- Carries the padded bed of an inversion table from its central spine out to two side pivots.
- Datum: the pivot axis, at the bed's middle.
- Pivot bosses: 31.75 mm outside diameter, 37 mm long, on the axis, centred 302 mm to each side.
- Spine: 38.1 mm square tube, square to the axis, with its back face 159.6 mm behind it. Side plates hold the beam out to 22.5 mm from the middle.
- Keep clear of the pad, which reaches 190 mm to each side and lies 83 to 119 mm behind the axis. The legs' inner faces are 326 mm out.
- Load: 810 N at each boss, square to the bed when it is level and along the bed when the user hangs.
- 10,000 a year, indoors.

The beam must pass behind the spine and come forward round the pad to the axis. One bent tube does that without joints in the loaded corners. I use 28.6 x 2.6 mm S355 tube, CNC bent, welded in and powder coated.

The 423 mm middle straight touches the spine's back face. Two 76 degree bends lead into straight arms that splay outward by 14 degrees. The bend radius is 60 mm, just over two diameters, so the tube bends cleanly. Each end is coped to the boss's 31.75 mm diameter, both in one jig to keep the pivots in line.

With the bed level, 810 x 0.279 m = 226 Nm at the side plates, or 179 MPa. Hanging adds 141 Nm of torsion, about 204 MPa combined, against a yield of 355.

The part in CadQuery (millimetres):

```python
"""Pivot beam."""

from math import cos, radians, sin, tan
import cadquery as cq

SQUARE = 38.1
LEG_Y = 345
LEG_IN = LEG_Y - SQUARE / 2
DROP = 140.5
BOSS_D = 31.75
SLEEVE = 43
BIG_WASHER = 2.5
BEAM_D, BEAM_WALL, BEAM_R, BEAM_COPE, SPLAY = 28.575, 2.6, 60, 9, 14
BEAM_Y = LEG_IN - BIG_WASHER - SLEEVE / 2
BEAM_DROP, BEAM_TANGENT = DROP + (SQUARE + BEAM_D) / 2, BEAM_R * tan(radians(45 - SPLAY / 2))

along, across = cos(radians(SPLAY)), sin(radians(SPLAY))
corner_y = BEAM_Y - BEAM_DROP * tan(radians(SPLAY))
end_x, end_y = BEAM_COPE * along, BEAM_Y - BEAM_COPE * across
bend_x, bend_y = BEAM_DROP - BEAM_TANGENT * along, corner_y + BEAM_TANGENT * across
straight_y = corner_y - BEAM_TANGENT

centre_line = (
    cq.Workplane("XY")
    .moveTo(end_x, -end_y)
    .lineTo(bend_x, -bend_y)
    .tangentArcPoint((BEAM_DROP, -straight_y), relative=False)
    .lineTo(BEAM_DROP, straight_y)
    .tangentArcPoint((bend_x, bend_y), relative=False)
    .lineTo(end_x, end_y)
    .wire()
)

piece = (
    cq.Workplane(cq.Plane(origin=(end_x, -end_y, 0), xDir=(0, 0, 1), normal=(along, across, 0)))
    .circle(BEAM_D / 2)
    .circle(BEAM_D / 2 - BEAM_WALL)
    .sweep(centre_line)
)
boss = cq.Workplane("XZ").circle(BOSS_D / 2).extrude(LEG_Y, both=True)

result = piece.cut(boss)
```
